A glass thermometer hangs upright over a beaker at the end of a horizontal arm. Design what grips it.

- The arm is 6 mm thick, with a flat end and an M3 thread along its axis. The pan-head screw's head is 5.6 mm across and 2.4 mm high.
- Stems are from 6 to 8 mm across; the thermometer weighs 0.1 N, or 0.25 N for a long one.
- The user pushes the stem in sideways, straight towards the arm's end, with one hand and no more than 15 N. It pulls out the same way.
- It must not slide down when wet.
- Steam and ethanol.
- 20,000 a year.

Gripping two stem sizes without any adjustment calls for spring jaws. I form them from one strip of 301 spring stainless, 11 mm wide and 0.35 mm thick, pierced and bent on a multi-slide. A 3.2 mm hole in the flat base takes the screw.

The base is 15 mm across over its bends, so each jaw starts at a heel well outside the screw's head and has length to flex. From there it runs in to a neck, out to a rounded seat, in again to a lip, and out to a flared tip.

On a 6 mm stem the seats stand 6 mm apart and the lips 4.1 mm, so the stem is held on both sides. The tips are then 10 mm apart. The heels are bent 2.4° further shut than they sit, and that is the grip. It leaves the empty clip's tips 8.1 mm apart, which just catches an 8 mm stem.

Inside radii of 1.6 mm, over four thicknesses, keep hard strip from cracking. I estimate pushes of 6.5 N for a dry 6 mm stem and 11.4 N for 8 mm, to be tested.

CAD program (build123d, mm):

```python
"""Clip."""

from build123d import *

CLIP_W, CLIP_T, CLIP_R, CLIP_JAW_R = 11, 0.35, 1.6, 4
CLIP_PATH = [(0, 8.5), (12.5, 1.2), (16.5, 2.8), (20.5, 1.2), (26, 4.2)]  # one jaw: heel, neck, seat, lip, and a tip flared to catch an 8 mm stem
CLIP_SPREAD = 2.4


def clip_line():
    """The clip's middle line from tip to tip as it sits on the thermometer, and the inside radius at each corner."""
    heel = Vector(CLIP_PATH[0])
    spread = [heel + (Vector(point) - heel).rotate(Axis.Z, CLIP_SPREAD) for point in CLIP_PATH]
    jaw = [(p.X + CLIP_T / 2, p.Y) for p in spread]
    radii = [CLIP_R, CLIP_R, CLIP_JAW_R, CLIP_R]
    return [(x, -y) for x, y in reversed(jaw)] + jaw, radii[::-1] + radii


points, radii = clip_line()
with BuildPart() as clip:
    with BuildSketch():
        with BuildLine() as line:
            Polyline(points)
            for point, r in zip(points[1:], radii):
                fillet(line.vertices().sort_by_distance(point)[0], r + CLIP_T / 2)
        trace(line_width=CLIP_T)
    extrude(amount=CLIP_W / 2, both=True)
    Cylinder(1.6, 2, rotation=(0, 90, 0), mode=Mode.SUBTRACT)

result = clip.part
```
